The mudguards of a school robot car have a level top and a front plate that falls away at 60° from level. Two small brackets inside each guard join the two.

- Datum: the line where the undersides of the two plates would meet.
- Top: two M3 screws, 5.5 and 15.5 mm behind the datum.
- Front plate: two M3 screws, 5.5 and 15.5 mm down the slope from it.
- Both plates are 1.6 mm thick; screw heads are outside and nuts, 5.5 mm across flats, inside.
- Pupils may lift the car's tail by the front plates of both guards: 7 N over four brackets.
- Indoor use, assembled and stripped many times.
- 40,000 are needed a year.

Two screws in each leg keep both plates square to the bracket, so the slope can't swivel. The legs are equal, 19.5 mm each, and the bracket fits either way round, which spares a pupil one mistake.

I stamp it from 1 mm DC01 strip, 7 mm wide, in a progressive die and nickel plate it. A 60° bend with 1.2 mm inside radius uses up only 1.3 mm of each leg. The nearest nut's corner is 2.3 mm from the datum, so it lies flat.

Lifting puts 1.75 N on each bracket at the middle of the slope's screws, about 10.8 mm level distance from the first top screw. That is 19 N mm on the 3.6 mm left beside a 3.4 mm hole, or 31 MPa, far below yield. The tips are rounded to 1 mm.

The part in CadQuery (millimetres):

```python
"""Slope bracket, drawn upside down: the x axis is the datum, and the front plate's leg rises from it."""

import math
import cadquery as cq

HOLE = 3.4
BEND_R, TAB_R = 1.2, 1
SLOPE_BRACKET = dict(width=7, t=1, angle=60, legs=(19.5, 19.5), holes=((5.5, 15.5), (5.5, 15.5)))


def leg_planes(angle):
    """The outer faces of a bracket's legs: y runs from the corner to the tip, z into the metal."""
    a = math.radians(angle)
    return (
        cq.Plane((0, 0, 0), (-1, 0, 0), (0, 0, 1)),
        cq.Plane((0, 0, 0), (1, 0, 0), (0, -math.sin(a), math.cos(a))),
    )


def bracket(width, t, angle, legs, holes):
    """A bent strip: its outer corner is the x axis, and its first leg lies on z = 0 toward -y."""
    tangent = (BEND_R + t) * math.tan(math.radians(angle / 2))
    piece = (
        cq.Workplane("XZ", origin=(0, -tangent, 0))
        .moveTo(0, t / 2)
        .rect(width, t)
        .revolve(angle, (0, BEND_R + t, 0), (1, BEND_R + t, 0))
    )
    for plane, leg, along in zip(leg_planes(angle), legs, holes):
        tab = (
            cq.Sketch()
            .push([(0, (tangent + leg) / 2)])
            .rect(width, leg - tangent)
            .reset()
            .vertices(">Y")
            .fillet(TAB_R)
        )
        piece = piece.union(
            cq.Workplane(plane)
            .placeSketch(tab)
            .extrude(t)
            .pushPoints([(0, y) for y in along])
            .circle(HOLE / 2)
            .cutBlind(t)
        )
    return piece


result = bracket(**SLOPE_BRACKET)
```
